An oil cylinder controls how fast a saw's head sinks. Its piston rod pushes on the head through this part, which stands on the lid of the head's gearbox.

- Datum: the first of two M6 lid screws, on the lid's top. The second is at y 72. z points away from the lid.
- Both screws also hold the lid down on its gasket.
- The rod's eye is 21 mm wide, with its centre at y 8.6, z 48.2, in the plane of the two screws.
- The eye turns on a bought shoulder screw: 10 mm shoulder 30 mm long, M8 thread 13 mm long. Its axis lies in the same plane, at 50° to the lid, running down toward the second screw.
- Push: allow 1,000 N, square to that axis and away from the lid. It leans out of the plane of the two screws, by 11° with the head down and 24° with it fully raised, toward the lid's nearer edge, 8 mm from the screws.
- One per machine, 1,200 a year.

The pin's axis and both screws lie in one plane, so a single flat plate can hold all three without a bend or weld. It is laser-cut from 20 mm S235. That thickness leaves 5 mm of steel on each side of the pin's 10 mm seat.

The profile stands on the lid over 88 mm, with a foot 10 mm high at each end for an M6 screw. One edge is cut square to the pin, 11 mm from the eye's centre, so the eye turns with 0.5 mm of room. There the seat is sunk 8 mm for the shoulder, with an M8 thread below it. The shoulder takes the side load, and the thread only holds it in.

The push tips the plate about its far foot. The moment is about 83 N·m, and the first screw holds it at 80 mm with about 1,000 N.

The push's lean also tips the plate sideways, about the lid's nearer edge. At 24° it has 407 N sideways, 48.2 mm up, and 587 N away from the lid, 8 mm from that edge: 19.6 + 4.7 = 24.3 N·m. The screws hold this at 8 mm with about 3,000 N between them. Even if one screw took all 4,000 N, that is about a third of the 11,600 N proof load of an M6 of class 8.8.

The seat is machined on an angle plate; the feet are drilled in a jig.

The part in CadQuery (millimetres):

```python
"""Cylinder bracket, in the axes of the saw's head: the first lid screw meets the lid's top at (-156, 60, 119)."""

from math import cos, radians, sin, tan
import cadquery as cq

PITCH = 1.25  # metric coarse, M8
TILT = 50
GEARBOX_Y = (52, 140)
GEARBOX_TOP = 116
GASKET_T = 1
LID_T = 2
LID_SCREWS = [(x, y) for x in (-156, -44) for y in (60, 132)]
LID_TOP, BRACKET_X, YOKE_T, YOKE_FOOT, YOKE_PIN = GEARBOX_TOP + GASKET_T + LID_T, LID_SCREWS[0][0], 20, 10, (-73, 160)


def upright(y, z):
    """Turns (y, z), measured along the pin's axis and square to it, into the program's axes."""
    a = radians(TILT)
    return y * cos(a) + z * sin(a), z * cos(a) - y * sin(a)


def cylinder_bracket_blank():
    (y0, y1), (y, z), foot = GEARBOX_Y, YOKE_PIN, LID_TOP + YOKE_FOOT
    corners = [(y0, LID_TOP), (y1, LID_TOP), (y1, foot), (y1 - 15, foot, 2), (*upright(y, z + 22), 4), (*upright(y, z - 12), 2), (y0 + 16, foot, 2), (y0, foot)]
    blank = (
        cq.Workplane("YZ", origin=(BRACKET_X - YOKE_T / 2, 0, 0))
        .polyline([c[:2] for c in corners])
        .close()
        .extrude(YOKE_T)
    )
    for cy, cz, r in (c for c in corners if len(c) == 3):
        blank = blank.edges("|X").edges(cq.selectors.NearestToPointSelector((BRACKET_X, cy, cz))).fillet(r)
    return blank


# clearance holes through the feet
feet = (
    cq.Workplane("XY", origin=(0, 0, LID_TOP))
    .pushPoints(LID_SCREWS[:2])
    .circle(6.6 / 2)
    .extrude(YOKE_FOOT + 2)
)

# the spot-faced seat and the tapped hole of the pin, on one axis
seat_d, seat_depth = 10, 8
pin_d, pin_depth = 8, 15
pilot_d = round(pin_d - PITCH, 1)
shoulder = seat_depth + pin_depth
pilot_depth = shoulder + 1.5 * PITCH + 0.2
tip = pilot_d / 2 / tan(radians(140 / 2))

pin_plane = cq.Plane(
    origin=(BRACKET_X, *upright(*YOKE_PIN)),
    xDir=(1, 0, 0),
    normal=(0, -sin(radians(TILT)), -cos(radians(TILT))),
)
pin = (
    cq.Workplane(pin_plane)
    .polyline([
        (0, 1),
        (seat_d / 2, 1),
        (seat_d / 2, -seat_depth),
        (pin_d / 2, -seat_depth),
        (pin_d / 2, -shoulder),
        (pilot_d / 2, -shoulder),
        (pilot_d / 2, -pilot_depth),
        (0, -pilot_depth - tip),
    ])
    .close()
    .revolve(360, (0, 0, 0), (0, 1, 0))
)

result = cylinder_bracket_blank().cut(feet).cut(pin)
```
